Design the right half of a V-twin's flywheel crank, with its shaft. Distances run outward from the cylinders' plane.

- Crankpin: 42.40 mm, 55.56 mm off the shaft axis, ending at 51; its oil inlet at 33 faces the shaft. Its ends have a nickel and grit friction coating. A 64 mm thrust washer bears round it at 24.
- Rods: shanks reach 8 mm from the plane; big ends sweep 70 mm round the pin.
- Shaft: balancer sprocket, 34 mm bore, 59–76; bearing race, 32 mm bore, 76–99, then a DIN 471 circlip; oil pump, 25 mm with 22.5 mm flats, 114–135; bush, 22 mm, 138–158, supplying oil at 143; cam sprocket, 17.5 mm with a flat 7 mm off axis on the crankpin's side, M8 bolt, to 167.

The chamber is 235 mm across. This half needs 0.025 kg·m² and balances its share of the rotating mass and half the reciprocating mass. The pin joint must hold 2,500 N·m. We make 40,000 a year.

The pin joint and the long stepped shaft both want one strong piece, so wheel and shaft are a single 42CrMo4 forging. It is quenched and tempered, machined, induction hardened on the shaft and ground.

The pin hole is 42.22 mm, 0.18 mm under the pin, and 27 mm long through a raised pad. The wheel is 210 mm across, which leaves 12.5 mm to the chamber and puts mass where it gives most inertia. A 150° counterweight stands in to 10.5 mm from the plane, 2.5 mm clear of the shanks, and is cut back round the big ends' sweep. Three drillings trim the balance.

Oil enters a 4 mm hole in the journal and follows the shaft's axis. A 4 mm drilling at 32° takes it to the pin; at that slant the drill's chuck clears the pin hole's far edge. The cam bolt closes the oilway's outer end, and a ball seat is bored at the inner end. The sprocket's seat starts in an undercut, and a 60° centre in the shaft's end serves grinding and truing.

CAD program (CadQuery, mm):

```python
"""Pinion flywheel."""

import math
import cadquery as cq

STROKE = 4.375 * 25.4
THROW = STROKE / 2
CHAMFER = 0.5
WHEEL_D, TIP_Z = 210, 167
FACE_D, FACE_Z = 193, 51  # turned outer face
BAND_D, BAND_Z, RIM_Z = 196, 49.5, 46  # bevel round the face, left as forged
BOSS_D, BOSS_FILLET, SHAFT_FILLET = 50, 2.5, 0.8
PIN_D = 42.4
PIN_HOLE_D = PIN_D - 0.18  # heavy press fit: holds 3300 N m at a friction of 0.16
BORE_D = 32  # of the bearing race
RACE_FIT = 0.02  # press fit, m5
SEAT_D = BORE_D + RACE_FIT
SEAT_LEAD, RELIEF, RELIEF_W = 4, 0.3, 3
BACK_Z = 31  # inner face, where the dies part
PAD_D, PAD_Z = 68, 24  # thrust pad round the pin
WEIGHT_R, WEIGHT_Z, WEIGHT_ANGLE = 96, 10.5, 150  # balances all rotating and half the reciprocating mass
WEIGHT_CLEAR = 72  # radius about the pin, 2 mm clear of the big ends' sweep
WEIGHT_CORNER, WEIGHT_DRAFT = 16, 15
BALANCE_D, BALANCE_R, BALANCE_ANGLES = 16, 72, (145, 180, 215)  # drillings in the counterweight
BALANCE_DEPTH = 9  # on average: the balancing machine sets each one
WHEEL_DRAFT, WHEEL_EDGE, WHEEL_FILLET = 5, 3, 5
RIM_STOCK, PAD_STOCK = 3, 2  # turned off the forging
NOTCH_AT, NOTCH_ANGLE, NOTCH_MOUTH = 149.5, 26.5, 29.5
NOTCH_R, NOTCH_CORNER, NOTCH_LIP = 102, 2, 7
BOSS_Z, LAND_Z = 59, 104
SPROCKET_BORE = 34
SPROCKET_SEAT_D = SPROCKET_BORE + 0.03  # graded press fit alone, so that it can slip if a balancer jams
PUMP_D, PUMP_Z, PUMP_FILLET = 25, 135, 1.5
PUMP_FLATS, PUMP_FLATS_Z = 22.5, 114  # drive the oil pump
JOURNAL_D, JOURNAL_Z, JOURNAL_CONE = 22, 158, 3  # runs in the cam plate's bush
NOSE_D, NOSE_FLAT = 17.5, 7  # carries and times the cam sprocket
MOUTH_D, MOUTH_DEPTH, CENTRE_W = 10, 3, 1
CENTRE_DEPTH = CENTRE_W / math.tan(math.radians(30))  # the shaft ends in a 60 degree centre, for grinding and truing
MARK_D, MARK_R = 3, 90  # timing dimple in the face, in line with the crankpin
NOSE_THREAD, NOSE_DRILL, NOSE_THREAD_DEPTH = 8, 6.8, 17  # ISO M8; the cam sprocket's bolt closes the oilway
OILWAY_D, OILWAY_Z = 7.8, 100
BALL_SEAT_D = 7.94
BALL_SEAT_DEPTH = 8
OIL_D, INLET_Z, FEED_Z = 4, 143, 33
FEED_SLANT = 32  # steep enough for the drill's chuck to pass the pin hole's far edge
PILOT_D, PILOT_DEPTH = 6, 3  # seats the feed's drill on the slanting wall
OIL_EDGE = 0.3  # chamfer where an oil hole opens in a running face
FEED_AT = (THROW - PIN_HOLE_D / 2, 0, FEED_Z)
FEED_WAY = (-math.cos(math.radians(FEED_SLANT)), 0, math.sin(math.radians(FEED_SLANT)))
FEED_DEPTH = -FEED_AT[0] / FEED_WAY[0]
SPROCKET_W = 17
RACE_D, RACE_W = 42, 23
GROOVE_D, GROOVE_W, CLIP_PLAY = 30.3, 1.6, 0.25  # groove to DIN 471
RACE_Z = BOSS_Z + SPROCKET_W
GROOVE_Z = RACE_Z + RACE_W + CLIP_PLAY


def polar(radius, angle):
    return radius * math.cos(math.radians(angle)), radius * math.sin(math.radians(angle))


def rounded(outline, corners):
    """A sketch of a closed outline, rounded at each (x, y, radius) corner."""
    sketch = cq.Sketch().face(outline.val())
    for x, y, radius in corners:
        sketch = sketch.reset().vertices(cq.selectors.NearestToPointSelector((x, y, 0))).fillet(radius)
    return sketch.reset()


def turned(points):
    """A solid of revolution about Z from (radius, z) corners; a third number rounds that corner."""
    outline = cq.Workplane("XY").polyline([p[:2] for p in points]).close()
    section = rounded(outline, [p for p in points if len(p) == 3])
    return cq.Workplane("XZ").placeSketch(section).revolve(360, (0, 0, 0), (0, 1, 0))


def drill_point(d):
    return d / 2 / math.tan(math.radians(59))


def inner_side():
    """Counterweight and thrust pad as forged, on a thin slice of the wheel."""
    wedge = cq.Workplane("XY").polyline([(0, 0), *[polar(2 * WEIGHT_R, 180 + k * WEIGHT_ANGLE / 2) for k in (-1, 0, 1)]]).close()
    weight = (
        cq.Sketch()
        .circle(WEIGHT_R)
        .face(wedge.val(), mode="i")
        .push([(THROW, 0)])
        .circle(WEIGHT_CLEAR, mode="s")
        .reset()
        .vertices()
        .fillet(WEIGHT_CORNER)
        .reset()
    )
    side = (
        cq.Workplane("XY", origin=(0, 0, BACK_Z))
        .placeSketch(weight)
        .extrude(WEIGHT_Z - BACK_Z, taper=WEIGHT_DRAFT)
        .faces("<Z")
        .edges()
        .fillet(WHEEL_EDGE)
        .union(cq.Workplane("XY", origin=(0, 0, BACK_Z)).circle(WEIGHT_R + WHEEL_FILLET).extrude(1))
    )
    root = side.faces("|Z").faces(">Z[1]").val().innerWires()[0]
    side = side.newObject(root.Edges()).fillet(WHEEL_FILLET)
    foot = PAD_D / 2 + (BACK_Z - PAD_Z) * math.tan(math.radians(WEIGHT_DRAFT))
    pad = turned([(0, PAD_Z - PAD_STOCK), (PAD_D / 2 - PAD_STOCK * math.tan(math.radians(WEIGHT_DRAFT)), PAD_Z - PAD_STOCK, PAD_STOCK),
                  (foot, BACK_Z, WHEEL_FILLET), (foot + WHEEL_FILLET, BACK_Z), (foot + WHEEL_FILLET, BACK_Z + 1), (0, BACK_Z + 1)])
    return side.union(pad.translate((THROW, 0, 0)))


def notched_rim():
    """The pinion flywheel's outline as forged: drafted, with a notch between rounded lips."""
    floor, mouth = NOTCH_ANGLE / 2, NOTCH_MOUTH / 2
    rim_r = WHEEL_D / 2 + RIM_STOCK
    outline = (
        cq.Workplane("XY")
        .moveTo(*polar(NOTCH_R, NOTCH_AT - floor))
        .threePointArc(polar(NOTCH_R, NOTCH_AT), polar(NOTCH_R, NOTCH_AT + floor))
        .lineTo(*polar(rim_r, NOTCH_AT + mouth))
        .threePointArc(polar(rim_r, NOTCH_AT + 180), polar(rim_r, NOTCH_AT - mouth))
        .close()
    )
    plan = rounded(outline, [(*polar(NOTCH_R, NOTCH_AT - floor), NOTCH_CORNER), (*polar(NOTCH_R, NOTCH_AT + floor), NOTCH_CORNER),
                             (*polar(rim_r, NOTCH_AT - mouth), NOTCH_LIP), (*polar(rim_r, NOTCH_AT + mouth), NOTCH_LIP)])
    disc = cq.Workplane("XY", origin=(0, 0, BACK_Z)).placeSketch(plan).extrude(FACE_Z - BACK_Z, taper=WHEEL_DRAFT)
    return disc.union(cq.Workplane("XY").circle(BAND_D / 2 + 1).extrude(2 * TIP_Z))  # all inside the rim is kept


def face_profile(shoulder):
    """From the rim over the turned face to the top of the boss."""
    return [(WHEEL_D / 2, RIM_Z), (BAND_D / 2, BAND_Z), (FACE_D / 2, FACE_Z), (BOSS_D / 2, FACE_Z, BOSS_FILLET),
            (BOSS_D / 2, shoulder - CHAMFER), (BOSS_D / 2 - CHAMFER, shoulder)]


def relieved(radius, shoulder):
    """The start of a ground seat, undercut at its shoulder."""
    return [(radius - RELIEF, shoulder, SHAFT_FILLET), (radius - RELIEF, shoulder + RELIEF_W / 2), (radius, shoulder + RELIEF_W)]


def pinion_shaft():
    """From the boss to the tip."""
    hub, seat, journal, nose = SPROCKET_SEAT_D / 2, SEAT_D / 2, JOURNAL_D / 2, NOSE_D / 2
    return [*relieved(hub, BOSS_Z), (hub, RACE_Z - SEAT_LEAD), (seat, RACE_Z), (seat, LAND_Z - CHAMFER), (seat - CHAMFER, LAND_Z),
            (PUMP_D / 2, LAND_Z, PUMP_FILLET), (PUMP_D / 2, PUMP_Z), (journal, PUMP_Z + JOURNAL_CONE), (journal, JOURNAL_Z - CHAMFER),
            (journal - CHAMFER, JOURNAL_Z), (nose, JOURNAL_Z, SHAFT_FILLET), (nose, TIP_Z - CHAMFER), (nose - CHAMFER, TIP_Z)]


def flywheel(shoulder, shaft):
    """Disc, shaft, counterweight, thrust pad, pin hole and balance drillings."""
    wheel = turned([(0, BACK_Z), (WHEEL_D / 2 - CHAMFER, BACK_Z), (WHEEL_D / 2, BACK_Z + CHAMFER), *face_profile(shoulder), *shaft, (0, TIP_Z)])
    wheel = wheel.union(inner_side())
    wheel = wheel.cut(cq.Workplane("XY", origin=(THROW, 0, PAD_Z)).circle(PAD_D / 2 + 1).extrude(-PAD_STOCK))
    pin_hole = turned([(0, 0), (PIN_HOLE_D / 2 + CHAMFER, 0), (PIN_HOLE_D / 2, CHAMFER), (PIN_HOLE_D / 2, FACE_Z), (0, FACE_Z)])
    wheel = wheel.cut(pin_hole.translate((THROW, 0, PAD_Z)))
    drilling = turned([(0, 0), (BALANCE_D / 2, 0), (BALANCE_D / 2, BALANCE_DEPTH), (0, BALANCE_DEPTH + drill_point(BALANCE_D))])
    for angle in BALANCE_ANGLES:
        wheel = wheel.cut(drilling.translate((*polar(BALANCE_R, angle), WEIGHT_Z)))
    return wheel


wheel = flywheel(BOSS_Z, pinion_shaft()).intersect(notched_rim())

# circlip groove
wheel = wheel.cut(cq.Workplane("XY", origin=(0, 0, GROOVE_Z)).circle(RACE_D / 2).circle(GROOVE_D / 2).extrude(GROOVE_W))

# flats for the oil pump and the cam sprocket
for x, z in ((PUMP_FLATS / 2, PUMP_FLATS_Z), (-PUMP_FLATS / 2 - PUMP_D, PUMP_FLATS_Z), (NOSE_FLAT, JOURNAL_Z)):
    wheel = wheel.cut(cq.Workplane("XY").box(PUMP_D, PUMP_D, TIP_Z, centered=(False, True, False)).translate((x, 0, z)))

thread_end, mouth = TIP_Z - NOSE_THREAD_DEPTH, TIP_Z - MOUTH_DEPTH
wheel = wheel.cut(
    turned([(0, BACK_Z), (BALL_SEAT_D / 2, BACK_Z), (BALL_SEAT_D / 2, BACK_Z + BALL_SEAT_DEPTH), (OILWAY_D / 2, BACK_Z + BALL_SEAT_DEPTH),
            (OILWAY_D / 2, OILWAY_Z), (NOSE_DRILL / 2, OILWAY_Z + drill_point(OILWAY_D - NOSE_DRILL)), (NOSE_DRILL / 2, thread_end),
            (NOSE_THREAD / 2, thread_end), (NOSE_THREAD / 2, mouth - drill_point(MOUTH_D - NOSE_THREAD)), (MOUTH_D / 2, mouth),
            (MOUTH_D / 2, TIP_Z - CENTRE_DEPTH), (MOUTH_D / 2 + CENTRE_W, TIP_Z), (0, TIP_Z)])
)

# timing dimple
wheel = wheel.cut(turned([(0, -MARK_D / 2), (MARK_D / 2, 0), (0, 0)]).translate((MARK_R, 0, FACE_Z)))

# oil inlet in the journal
wheel = wheel.copyWorkplane(cq.Workplane("ZX", origin=(0, JOURNAL_D / 2, INLET_Z))).cskHole(OIL_D, OIL_D + 2 * OIL_EDGE, 90, JOURNAL_D / 2)

# slanted feed to the crankpin
feed = turned([(0, -PILOT_D), (PILOT_D / 2, -PILOT_D), (PILOT_D / 2, PILOT_DEPTH), (OIL_D / 2, PILOT_DEPTH + drill_point(PILOT_D - OIL_D)),
               (OIL_D / 2, FEED_DEPTH), (0, FEED_DEPTH)])
wheel = wheel.cut(cq.Workplane(obj=feed.val().moved(cq.Plane(FEED_AT, (0, 1, 0), FEED_WAY).location)))

result = wheel
```
